A prosthetic forearm hangs from a 25 mm wide band round the upper arm, and this piece links the two on one side of the elbow. On the forearm's round socket, 86 mm across, it turns on a screw post with a 4 mm barrel. For different wearers the band's near edge must sit 72, 84 or 96 mm from the post, and 40.5 mm from it when the arm is stored. It is sewn to the band. Arm and load together weigh 1.2 kg, and one side may have to carry it all. It bends with the elbow and gets sweaty. Ten are needed a year.

The link must be flexible and take a pull of 1.2 × 9.81 = 12 N. Nylon fabric 1.5 mm thick does both. A laser cuts it and melts the edge, so it doesn't fray and needs no hem.

The strap is about 15 mm wide and has four 4.2 mm holes in a row: three for the wearer's settings and one for storage. Beside a hole some 10.7 × 1.5 = 16 mm² is left, so the full load makes about 0.7 N/mm². The last hole keeps 6 mm of fabric behind it.

At the other end the strap widens to about 32 mm across. That gives the stitches a broad field on the band and keeps the band from twisting on the strap. The spare length lies flat along the socket.

CAD program (CadQuery, mm):

```python
"""Near strap, drawn as stored, bent round the socket; the laser cuts it unrolled.
x runs along the forearm's axis from the wrist toward the elbow, and the post stands at x = 197."""

import math
import cadquery as cq

WRIST_T = 3
FOREARM_ROWS = [(WRIST_T, 25, 34.5, 2.5), (12, 28, 36.5, 2.4), (32, 35, 39.5, 2.2), (53, 40, 41.5, 2.05), (72, 42.5, 42.7, 2), (86, 43, 43, 2)]  # x, half thickness, half height, fullness
SEAM_X, ARM_R = FOREARM_ROWS[-1][:2]
STRAP_W, STRAP_T = 25, 1.5
STRAP_R = (ARM_R, ARM_R + STRAP_T)  # the side straps lie outside the socket
STUD_X = 197
STUD_ANGLES = (-23, 203)
STUD_HOLE = 4.2
BAND_REACH, STRAP_END = (72, 84, 96), 133  # from the band's edge to each of the three holes for the wearer's settings, and the x of the strap's free end; the spare length lies along the socket
BAND_X = 250
BAND_Y = STRAP_R[1] + STRAP_T
STRAP_HOLES = [STUD_X, *[BAND_X - STRAP_W / 2 - reach for reach in BAND_REACH]]
NEAR_STRAP = [(-32.5, STRAP_END + 3, 238), (-30, STRAP_END, 244), (-16, STRAP_END, 259), (-13.5, STRAP_END + 3, 261), (-12.5, 235, 262), (-6, 238, 262), (10, 239, 262)]


def sin(angle):
    return math.sin(math.radians(angle))


def cos(angle):
    return math.cos(math.radians(angle))


def tube(xs, radii):
    return cq.Workplane("YZ", origin=(xs[0], 0, 0)).circle(radii[1]).circle(radii[0]).extrude(xs[1] - xs[0])


def curved_strip(rows, radii):
    """A strip between two radii round the forearm; its edges run evenly from row to row."""
    low, high = radii[0] - 1, radii[1] + 2
    sections = [
        cq.Wire.makePolygon(
            [cq.Vector(*polar(x, angle, r)) for x, r in ((x0, low), (x1, low), (x1, high), (x0, high))],
            close=True,
        )
        for angle, x0, x1 in rows
    ]
    strip = cq.Workplane(obj=cq.Solid.makeLoft(sections, True))
    return strip.intersect(tube((SEAM_X, BAND_X + STRAP_W), radii))


def polar(x, angle, r):
    return x, -r * cos(angle), r * sin(angle)


rows = NEAR_STRAP
angle = STUD_ANGLES[0]

holes = (
    cq.Workplane(cq.Plane(origin=polar(0, angle, 30), xDir=(1, 0, 0), normal=polar(0, angle, 1)))
    .pushPoints([(x, 0) for x in STRAP_HOLES])
    .circle(STUD_HOLE / 2)
    .extrude(BAND_Y - 30)
)

strap = curved_strip(rows, STRAP_R).cut(holes)

result = strap
```
